The chain that moves our pallet pusher turns back round a sprocket at one end of its track. Please design that sprocket's shaft.

- Two pillow blocks of 30 mm bore stand 100 mm to each side of the sprocket's teeth. Their inner rings reach 15.9 mm outward and 22.2 mm inward from the blocks' centres and are locked by grub screws.
- The sprocket has a 30 mm bore with an 8 mm keyway, and a grub screw in its hub. Its hub runs from 3.6 mm on one side of the teeth's middle to 26 mm on the other.
- Both runs of the chain pull the same way, together 5.2 kN at the motor's peak.
- The shaft turns at up to 35 rpm and drives nothing.

One per machine, 60 a year.

With the bearings 200 mm apart and 5.2 kN in the middle, the shaft sees 260 N m. On a 30 mm bar weakened by a 4 mm keyseat that is about 114 N/mm². C45 yields above 300. But the pull keeps its direction while the shaft turns, so the bending reverses with every turn and fatigue decides. The plain bar's 98 N/mm², times about 2 for the keyseat's notch, makes 196, against some 220 that drawn C45 of this size bears without end. That margin is thin, but the motor reaches its peak only at a start or in a jam. So the bearings' bore can be the shaft's diameter from end to end.

That allows bright drawn bar used as it comes, sawn to 250 mm. There are no shoulders to turn: the grub screws hold the bearing rings and the sprocket, and each end stands about 9 mm past its ring.

The only cut is a keyseat for an 8 x 7 key, 40 long. I centre it 10 mm to the hub's side of the teeth, so the key reaches from -10 to 30 mm and lies under the whole hub. Since the shaft drives nothing, the key carries little more than bearing drag.

The part in CadQuery (millimetres):

```python
"""Return shaft."""

import cadquery as cq

SHAFT_D, KEY, KEYSEAT = 30, (40, 8, 7), 4  # DIN 6885 A 8 x 7
SPROCKET_KEY = 10
RETURN_BEARING_X = 100
start = -RETURN_BEARING_X - 25
end = RETURN_BEARING_X + 25
keys = [SPROCKET_KEY]

shaft = cq.Workplane("YZ").workplane(offset=start).circle(SHAFT_D / 2).extrude(end - start)
keyseats = (
    cq.Workplane("XY")
    .workplane(offset=SHAFT_D / 2 - KEYSEAT)
    .pushPoints([(x, 0) for x in keys])
    .slot2D(*KEY[:2])
    .extrude(KEY[2])
)

result = shaft.cut(keyseats)
```
